- Last gear stage of each drive in a powered hand. It must turn a digit at 25:1 and hold it when the motor is off.
- Datum: the worm's axis, at its nearest point to the wheel's axis, 10.5 mm away; plus is toward the palm.
- Wheel: 25 teeth, module 0.6, 25° flanks, hardened steel, cut without a throat, so contact is a spot.
- A bought bevel gear drives the worm: 3 mm D-bore with its flat 1.3 mm from the axis, hub face at -2.9, front toward minus.
- Bronze bearings face it at -11.15 and +5.2, with 0.1 mm end play in all. They are bored to suit the worm.
- It goes in through a 7.5 mm bore from the palm side.
- A hanging bag pushes it with 1,340 N toward the palm and loads the palm bearing sideways with 630 N; the back bearing then sees almost none.
- Greased; 900 a year.

The ratio asks for a single start, and the centre distance leaves a 6 mm pitch diameter. That gives a lead angle of 5.7°, low enough to hold a load if friction stays above about 0.09. The tips are 7.2 mm across and pass the 7.5 mm bore.

So small a contact needs a hard skin, so I turn and thread 16MnCr5 soft and case-harden it to 62 HRC. Then the seats and thrust faces are ground, the flanks polished and phosphated. A grinding wheel can't leave sharp inner corners, so both journals have a radius of 0.1 mm at the shoulder, and no more. I ask the bearings' designer for a 0.2 mm chamfer on each bore, on the side that faces the worm, to clear it: sharp edges would ride on it and hold the thrust faces apart. At the palm the chamfer leaves about 6 mm² of bronze under the bag's thrust, or 225 MPa, so I ask for that bearing in hard-drawn phosphor bronze.

The hard skin isn't enough for the bag. On a wheel without a throat its 1,340 N press on a spot with about 5,500 MPa, and the case bears 4,200 before it dents. So I ask the wheel's designer for a throat that wraps the worm: along 3 mm of line contact the same load makes about 2,400 MPa. It is cut before hardening by a hob with this worm's thread, but 0.06 mm thicker, so that the teeth have play, and 7.5 mm over its tips. The hob is fed straight in until the axes are 10.5 mm apart. The wheel stays 16.2 mm across, and the worm's thread suits it as it is.

The two journals differ because their loads do. At the palm, 630 N on half of a 2.5 mm journal bends its root with about 300 MPa at 2.98 mm diameter; at 2 mm it would be 1,000. The back journal is 1.98 mm, which leaves a shoulder on the 3 mm shaft for the thrust of opening. At the palm a 4.4 mm shoulder takes the bag.

The flat on the shaft drives the bevel gear, which slides on from the back against the thread's end.

The model, in build123d:

```python
"""Worm."""

import math
from build123d import *

ADD = Mode.ADD
CUT = Mode.SUBTRACT
MODULE = 0.6
FLANK_ANGLE = 25
WORM_PITCH_D, WORM_ENDS = 6, (-2.9, 4.1)
WORM_LEAD = math.pi * MODULE
SHAFT_D = 3
SHAFT_FLAT = 1.3
JOURNAL_D = 1.98
JOURNAL_L = 2.5
THRUST_D = 4.4
WORM_SHOULDERS = (-11.15, 5.1)
PALM_JOURNAL_D = 2.98
CORNER_R = 0.1  # left by the grinding wheel; the bearings' bores need a 0.2 chamfer to clear it


def slab(xs, ys, zs, mode=ADD):
    """A box between these bounds."""
    add(Solid.make_box(*(abs(b - a) for a, b in (xs, ys, zs)), Plane((min(xs), min(ys), min(zs)))), mode=mode)


def worm_profile(stock=0):
    """(radius, z) from the end at the back of the hand to the end at the palm; stock: left on the seats for grinding."""
    (a, b), (c, d), tip = WORM_SHOULDERS, WORM_ENDS, WORM_PITCH_D / 2 + MODULE
    journal, shaft, palm = (d / 2 + stock for d in (JOURNAL_D, SHAFT_D, PALM_JOURNAL_D))
    return [(journal - 0.15, a - JOURNAL_L), (journal, a - JOURNAL_L + 0.15), (journal, a - stock), (shaft, a - stock), (shaft, c), (tip - 1, c), (tip, c + 0.5),
            (tip, d - 0.5), (tip - 1, d), (THRUST_D / 2, d), (THRUST_D / 2, b + stock), (palm, b + stock), (palm, b + JOURNAL_L - 0.15), (palm - 0.15, b + JOURNAL_L)]


def worm_gap(radius):
    """The width of the worm's groove at a radius."""
    return WORM_LEAD / 2 + 2 * (radius - WORM_PITCH_D / 2) * math.tan(math.radians(FLANK_ANGLE))


WORM_ROOT = WORM_PITCH_D / 2 - 1.25 * MODULE
WORM_PHASE = WORM_LEAD / 4  # where the groove crosses +x

profile, top = worm_profile(), WORM_PITCH_D / 2 + MODULE + 0.1
with BuildPart() as groove:
    with BuildLine() as path:
        Helix(WORM_LEAD, WORM_LEAD, WORM_PITCH_D / 2)
    with BuildSketch(Plane.XZ):
        Polygon(*[(r, s * worm_gap(r) / 2) for r, s in ((WORM_ROOT, -1), (top, -1), (top, 1), (WORM_ROOT, 1))], align=None)
    sweep(path=path.line, is_frenet=True)
with BuildPart() as part:
    with BuildSketch(Plane.XZ):
        Polygon((0, profile[0][1]), *profile, (0, profile[-1][1]), align=None)
    revolve(axis=Axis.Z)
    corners = [(JOURNAL_D / 2, WORM_SHOULDERS[0]), (PALM_JOURNAL_D / 2, WORM_SHOULDERS[1])]  # radius and z of the journals' roots
    fillet([e for e in part.edges().filter_by(GeomType.CIRCLE) for r, z in corners if abs(e.radius - r) < 0.01 and abs(e.center().Z - z) < 0.01], CORNER_R)
    for k in range(-3, 3):  # single start, right hand
        add(Pos(0, 0, WORM_PHASE + k * WORM_LEAD) * groove.part, mode=CUT)
    slab((SHAFT_FLAT, SHAFT_D), (-SHAFT_D, SHAFT_D), (WORM_SHOULDERS[0], WORM_ENDS[0]), CUT)  # drives in the mitre gear

result = part.part
```
